- Takes up the gap between a servo's horn and the frame part that it drives, where raw tube walls decide how wide that gap turns out.
- Gap: 0.3 mm nominal. Measured on assembly it may be anything from nothing to 0.76 mm.
- Horn: flat face 22 mm across, 8 mm pilot recess, four M2 threads on a 16 mm circle.
- Four M2 screws and, at eight of the 13 places, a 7.95 mm centring spigot pass through the gap into the horn. They locate the parts, and this piece must not disturb them.
- At some joints it is slid in from the side, with horn and frame already in place.
- Clamped by four screws of up to 0.6 kN each; the drive stalls at 3.63 N m.
- 39 a year at the nominal gap.

Without a filler the screws would pull the frame wall or the servo's shaft across the gap. I use a flat washer, laser-cut from 0.3 mm 5052-H32 sheet. Other gaps take another sheet thickness cut to the same outline, or no shim at all.

It is 22 mm across, like the horn, so the clamped faces are supported out to the rim. The centre hole is 8.4 mm and the four screw holes are 2.4 mm. Both are loose on purpose: spigot and screws locate the parts, and the shim only has to lie there.

About 307 mm² of face remains. Four screws at 0.6 kN press it with 8 MPa, far below what the sheet bears. Tumbling takes off the burr, which on a piece this thin would spoil the thickness.

CAD program (build123d, mm):

```python
"""Horn shim. The screws and the centring spigot pass it freely"""

from build123d import *

HORN_D = 22
HORN_PCD = 16
PILOT_D = 8
SHIM_T = 0.3  # on each horn whose place raw tube walls set; it is left out, or picked up to 0.76, to fill the gap as measured
M2_CLEAR = 2.2
BOTTOM = (Align.CENTER, Align.CENTER, Align.MIN)


def horn_circle(at):
    """The four screws of a horn; the first lies toward y."""
    return [at * Rot(0, 0, 90 * k) * Pos(0, HORN_PCD / 2) for k in range(4)]


def drill(places, diameter, depth, sink=None):
    with Locations(*places):
        if sink:
            CounterSinkHole(diameter / 2, sink / 2, depth, 90)
        else:
            Hole(diameter / 2, depth)


with BuildPart() as part:
    Cylinder(HORN_D / 2, SHIM_T, align=BOTTOM)
    drill([Pos(0, 0, SHIM_T)], PILOT_D + 0.4, SHIM_T)
    drill(horn_circle(Pos(0, 0, SHIM_T)), M2_CLEAR + 0.2, SHIM_T)

result = part.part
```
